Two of these parts, meeting at the tyre's middle plane, hold a solid foam tyre on a field robot's wheel; 160 are needed a year. The tyre is 60 mm wide with a 145.4 mm bore. It passes on its torque, 11 N m at most, only if its side walls are squeezed by 3 mm in all. Both halves go over a hub 82 mm across. On the outer side a wheel centre, 119.5 mm across, occupies the space from 5 to 31 mm from the middle plane, and six M4 screws on a 102 mm circle run into it through both halves. A fixed cable cover passes 43 mm from that plane at 74 mm radius, and slopes in toward the wheel nearer the hub, to 37 mm at 62 mm radius. The wheel bears 200 N down and 120 N sideways, among mud and stones.

I draw one shape that serves on both sides. A mould for 160 pieces a year wouldn't pay, so it is sintered in PA12.

The tyre sits on a 146 mm seat and is stretched slightly over it. Each half's flange starts 28.5 mm from the split, so two halves leave 57 mm for a 60 mm tyre, which gives the squeeze. The flange reaches 176 mm across. Its outer face is a shallow arc that peaks at 37 mm, 6 mm short of the cable cover. The gap is least a little further in, where the cover slopes toward the wheel: 3.3 mm. Thirty notches break its edge.

A 5 mm web with a 82.4 mm hole runs in to the hub and takes the screws. At 11 N m each screw carries only 11,000 / 51 / 6 = 36 N.

Solid, the ring under the tyre would be heavy. I core it from the split to walls of 2.5 mm, or 2.1 mm where the core's inner corner comes nearest the arc, which saves about 0.1 kg a half. Loose powder falls out of the open side, and the other half closes it.

CAD program (CadQuery, mm):

```python
"""Rim half. z = 0 is the split; two of them clamp the tyre."""

import cadquery as cq

CLEAR = {3: 3.4, 4: 4.5, 5: 5.5, 6: 6.6, 8: 9}  # ISO 273 clearance holes
LEAD = 0.5  # lead-in chamfer
TEETH = 30
BEAD_D = 146
BEAD_W = 57
RIM_D, RIM_ROOT_D, RIM_BORE_D, RIM_CROWN, RIM_WEB, RIM_WALL, RIM_PCD = 176, 163, 120, 37, 5, 2.5, 102
CENTRE_FACE = 31
SHELL_D = 82

bore, bead, inner = RIM_BORE_D / 2, BEAD_D / 2, SHELL_D / 2 + 0.2
rim = (
    cq.Workplane("XZ")
    .polyline([(bore, CENTRE_FACE), (bore, RIM_WEB), (inner + LEAD, RIM_WEB), (inner, RIM_WEB - LEAD), (inner, 0), (bead - 1, 0), (bead, 1), (bead, BEAD_W / 2),
               (RIM_D / 2, BEAD_W / 2), (RIM_D / 2, BEAD_W / 2 + 2.5)])
    .threePointArc((bead + 1, RIM_CROWN), (bore, CENTRE_FACE))
    .close()
    .revolve(360, (0, 0, 0), (0, 1, 0))
)

# cored from the split
core = cq.Workplane("XY").circle(bead - RIM_WALL).circle(bore + RIM_WALL).extrude(CENTRE_FACE - 0.5)
rim = rim.cut(core)

gaps = (
    cq.Sketch()
    .parray((RIM_ROOT_D + RIM_D) / 4 + 0.5, 0, 360, TEETH)
    .trapezoid(11, (RIM_D - RIM_ROOT_D) / 2 + 1, 70, angle=90)
)
rim = rim.cut(cq.Workplane("XY").workplane(offset=BEAD_W / 2).placeSketch(gaps).extrude(RIM_CROWN))

holes = cq.Workplane("XY").polarArray(RIM_PCD / 2, 0, 360, 6).circle(CLEAR[4] / 2).extrude(RIM_WEB)
rim = rim.cut(holes)

result = rim
```
